A vehicle's removable nose needs a rib on its left, between front panel and corner panel. Datum: x from the centre line, y rearward from the front axle, z from the ground.

- The front panel ends at x = 315.5 mm and the corner panel begins at 323. Each seam needs a 3 mm elastic bead against the rib, which follows the corner panel's side outline.
- Two 12 mm pegs point forward from a bulkhead at y = 162.5, at x = 298, z = 520 and 865. Their grommets need 18 mm holes.
- An M6 screw comes up at x = 298, y = -270, through a floor whose top is at z = 391.5.
- Riveted on: a display carrier at (y, z) = (-210, 850) and (-229, 752), three brackets outside, three cleats inside.
- Leads cross to the corner panel near (y, z) = (-205, 490), (-140, 550) and (-140, 835).
- It carries half the nose over rough paths. 100 a year.

The seams leave 7.5 - 2 × 3 = 1.5 mm for the rib, so it is sheet of that thickness. I cut it from 5052 aluminium, which folds without cracking, and give it two flanges.

The rear flange is 40 mm deep and 420 mm high, and holds both grommets. The nose can slide onto the pegs from the front, and they then carry its rear. The foot is a flange 66 mm long that rests on the floor and carries the front; a clinch nut in its 8.7 mm hole takes the screw from below. Two pegs and one screw fix the rib without a tool inside the nose.

A large window with 30 mm corners takes out the middle. It saves weight and lets the leads through to the corner panel. About 50 mm of sheet stays along the rear edge for brackets and flange. Along the front and the top, the edge follows the panel's outline, set in by 1.5 mm, to back the seams. Lamp lenses cover the front edge from about z = 330 to 900. Below them, and round the corner above them, it stands bare, up to 3.1 mm ahead of the corner panel's rim, where a hand or leg can meet it. A square edge can cut there, so both corners of the sheet's outline are broken by 0.3 mm before the rib is painted.

CAD program (CadQuery, mm):

```python
"""Left cheek."""

import math
import cadquery as cq

X, Y, Z = cq.Vector(1, 0, 0), cq.Vector(0, 1, 0), cq.Vector(0, 0, 1)
BOTH = (1, -1)                                  # both signs
SEAM_X = 320
SHOULDER_Z = 970
FLANK_TOP = 973
BOX_Y0 = 152
SKIN = 3
GAP = 4
SHEET = 1.5                                     # aluminium sheet of the rib, the floor and the bulkhead
EDGE_BREAK = 0.3                                # chamfer on the cut edges that a hand or leg meets, before the paint
DECK_Z = 964.5
BEAD = 3
NOSE_END = BOX_Y0 - GAP
BROW = [(50, SHOULDER_Z, 1500), (-90, 963, 500), (-264, 930, 50), (-292, 778, 100), (-334, 326, 100)]
NOSE = [(420, 60, 20), (420, SHOULDER_Z, 20), *BROW, (-331, 60, 20)]
NOSE_CROWN = [0, -5, -5, -3, 20, 22, 22, 0]     # how far each edge stands out on the centre line
NOSE_TUCK = [0, 0, 0, 0, 34, 34, 34, 0]         # how far each curls back at the seams, so that the quarters stand proud
QUARTER = [(NOSE_END, 492, 24), (NOSE_END, FLANK_TOP, 14), *BROW, (-331, 186, 30), (-184, 166, 20), (-162, 252, 120), (-98, 320, 120)]
SURROUND = [(520, 500, 20), (520, 982, 20), (20, 982, 1200), (-150, 973, 400), (-301, 953, 34), (-345, 726, 50), (-354, 622, 14), (-190, 500, 20)]
WINDOW_Z = 822
MODULE_BACK = 23
MODULE_SPACER = 70
RAIL_W = 30
RAIL_H = 40
RAIL_Z = 370
RAIL_TOP = RAIL_Z + RAIL_H / 2
FRONT_CROSS_Y = -270
NOSE_BOLT_X = 298
BAR = 20
BOW_H = 30
POST_Y = (174, 689, 1204)
TOP_Z = DECK_Z - SHEET - BOW_H - BAR / 2
WALL_Y = [y - BAR / 2 for y in POST_Y]          # rear face of each bulkhead
RIVET_HOLE = 4.1
CLINCH_HOLE = {4: 5.4, 6: 8.7}
NOSE_PEGS = [(298, z) for z in (520, 865)]
PEG_HOLE = 18
CHEEK_REAR = WALL_Y[0] - SHEET - GAP
CLEAT_LEG = 25
CLEAT_RIVET = 15
CLEAT_PITCH = 30
NOSE_CLEAT_Z, BROW_CLEAT_Y, QUARTER_BRACKETS = (470, 660), 100, [(103, 560), (103, 860), (-190, 432)]
NOSE_FLOOR_Y = FRONT_CROSS_Y - RAIL_W / 2


def outline(corners, insets=0, wall=0):
    """A closed wire of lines and arcs. Each edge moves in by its inset, and then by its wall, which keeps the arcs concentric."""
    n = len(corners)
    insets, wall = ([v] * n if isinstance(v, (int, float)) else v for v in (insets, wall))
    spots = [cq.Vector(c[0], c[1]) for c in corners]
    ways = [(spots[(i + 1) % n] - spots[i]).normalized() for i in range(n)]
    bends = []
    for i, corner in enumerate(corners):
        a, b = ways[i - 1], ways[i]
        turn = math.atan2(a.cross(b).z, a.dot(b))
        spot = spots[i] + (b * (insets[i - 1] + wall[i - 1]) - a * (insets[i] + wall[i])) * (1 / math.sin(turn))
        radius, hand = corner[2] if len(corner) > 2 else 0, math.copysign(1, turn)
        if radius:
            radius = max(radius - hand * min(insets[i - 1], insets[i]), min(radius, 5)) - hand * min(wall[i - 1], wall[i])
        run = radius * math.tan(abs(turn) / 2)
        middle = spot + (b - a).normalized() * (radius * (1 / math.cos(turn / 2) - 1))
        bends.append((spot - a * run, middle, spot + b * run, radius))
    edges = []
    for i, (start, middle, end, radius) in enumerate(bends):
        following = bends[(i + 1) % n][0]
        if radius:
            edges.append(cq.Edge.makeThreePointArc(start, middle, end))
        if (end - following).Length > 1e-6:
            edges.append(cq.Edge.makeLine(end, following))
    return cq.Wire.assembleEdges(edges)


def grid(u, v, du, dv):
    """Four holes du x dv apart, or two where one of these is 0."""
    return sorted({(u + a * du / 2, v + b * dv / 2) for a in BOTH for b in BOTH})


def prism(plane, corners, start, end, insets=0):
    """Extrudes an outline from start to end along the plane's normal."""
    base = cq.Workplane(plane).workplane(offset=start)
    wire = outline(corners, insets).moved(cq.Location(base.plane))
    return base.newObject([wire]).toPending().extrude(end - start)


def holes(plane, spots, d, start, end):
    """Round cutters at the spots, from start to end along the plane's normal."""
    return cq.Workplane(plane).workplane(offset=start).pushPoints(spots).circle(d / 2).extrude(end - start)


def folded(plane, path, thickness, start, end):
    """A folded sheet: path is one of its faces, the metal lies to the left, and each bend has an inner radius of one thickness."""
    spots = [cq.Vector(*p) for p in path]
    normals = [Z.cross(b - a).normalized() for a, b in zip(spots, spots[1:])]
    near, far = [], []
    for spot, a, b in zip(spots, [normals[0], *normals], [*normals, normals[-1]]):
        turn, other = a.cross(b).z, spot + (a + b) * (thickness / (1 + a.dot(b)))
        radii = (0, 0) if abs(turn) < 1e-9 else (2 * thickness, thickness) if turn > 0 else (thickness, 2 * thickness)
        near.append((spot.x, spot.y, radii[0]))
        far.append((other.x, other.y, radii[1]))
    return prism(plane, near + far[::-1], start, end)


def seat_on(body, start, end):
    """The point where a line from start, outside a body, to end, inside it, first meets the body."""
    inside = cq.Edge.makeLine(start, end).intersect(body)
    return min((v.Center() for v in inside.Vertices()), key=lambda p: (p - start).Length)


def face_of(corners, edge, z):
    """The flat face on one edge of a side outline, at height z on the centre line; its v runs upward."""
    a, b = (cq.Vector(0, *corners[k][:2]) for k in (edge, edge + 1))
    return cq.Plane(a + (b - a) * ((z - a.z) / (b.z - a.z)), X, X.cross(a - b))


def nose_insets(u):
    """How far each edge of the nose has drawn in, between the centre line (0) and the seam (1)."""
    return [tuck * u ** 6 - crown * (1 - u * u) for crown, tuck in zip(NOSE_CROWN, NOSE_TUCK)]


def nose_body(wall):
    def section(u):
        walls = [wall * math.hypot(1, (6 * tuck * u ** 5 + 2 * crown * u) / SEAM_X) for crown, tuck in zip(NOSE_CROWN, NOSE_TUCK)]
        plane = cq.Plane.named("YZ", origin=(u * SEAM_X, 0, 0))
        return outline(NOSE, nose_insets(u), walls).moved(cq.Location(plane))

    return cq.Solid.makeLoft([section(0.17 * k) for k in range(-6, 7)])


def cleat_seat(body, y, z, along):
    """Where a cleat lies in the corner between the left cheek and the nose, seen from (y, z) inside: a plane with z into the nose and
    y away from the skin."""
    away = along.cross(X)
    inner = [cq.Vector(SEAM_X - SHEET - d, y, z) for d in (2, CLEAT_LEG - 3)]
    a, b = (seat_on(body, p - away * 300, p) for p in inner)
    corner = a + (b - a) * ((SEAM_X - SHEET - a.x) / (b.x - a.x))
    return cq.Plane(corner, away.cross(X * -1), X * -1)


def cleat_seats():
    """Two at the front of the nose, and one under its brow."""
    body = nose_body(SKIN + BEAD)
    return [*(cleat_seat(body, -200, z, face_of(NOSE, 5, z).yDir) for z in NOSE_CLEAT_Z), cleat_seat(body, BROW_CLEAT_Y, TOP_Z, Y)]


def side_spots(plane, spots, depth=0):
    """Spots on a plane, or at a depth behind it, as they are seen from the side."""
    points = [plane.toWorldCoords((u, v, -depth)) for u, v in spots]
    return [(p.y, p.z) for p in points]


CARRIER_RIVETS = side_spots(face_of(SURROUND, 4, WINDOW_Z), grid(0, 0, 0, 100), MODULE_BACK + MODULE_SPACER + 16)
CLEAT_RIVETS = [spot for seat in cleat_seats() for spot in side_spots(seat, grid(0, CLEAT_RIVET, CLEAT_PITCH, 0))]
BRACKET_RIVETS = [spot for y, z in QUARTER_BRACKETS for spot in grid(y + CLEAT_RIVET, z, 0, CLEAT_PITCH)]


def make_left_cheek():
    """The rib between nose and quarter. Its foot is screwed down on the floor, and its rear flange slides onto two pegs."""
    foot = RAIL_TOP + SHEET
    rib = [(-340, 150), (NOSE_FLOOR_Y, 150), (NOSE_FLOOR_Y, 402, 1.5), (BOX_Y0, 402), (BOX_Y0, 980), (-340, 980)]
    opening = [(-235, 455, 30), (95, 510, 30), (95, 905, 30), (-185, 880, 30), (-210, 740, 30)]
    return (
        prism("YZ", rib, SEAM_X - SHEET, SEAM_X)
        .intersect(prism("YZ", QUARTER, SEAM_X - 5, SEAM_X + 5, 1.5))
        .faces("|X").edges().chamfer(EDGE_BREAK)   # both corners of the sheet's outline
        .union(folded("XY", [(SEAM_X, 130), (SEAM_X, CHEEK_REAR), (280, CHEEK_REAR)], SHEET, 495, 915))
        .union(folded("XZ", [(NOSE_BOLT_X - 14, foot), (SEAM_X, foot), (SEAM_X, 420)], SHEET, -NOSE_FLOOR_Y - GAP, 215))
        .cut(prism("YZ", opening, SEAM_X - 5, SEAM_X + 5))
        .cut(holes("YZ", [*CARRIER_RIVETS, *CLEAT_RIVETS, *BRACKET_RIVETS], RIVET_HOLE, SEAM_X - 5, SEAM_X + 5))
        .cut(holes("XZ", NOSE_PEGS, PEG_HOLE, -CHEEK_REAR, 5 - CHEEK_REAR))
        .cut(holes("XY", [(NOSE_BOLT_X, FRONT_CROSS_Y)], CLINCH_HOLE[6], foot, foot + SHEET))
    )


result = make_left_cheek()
```
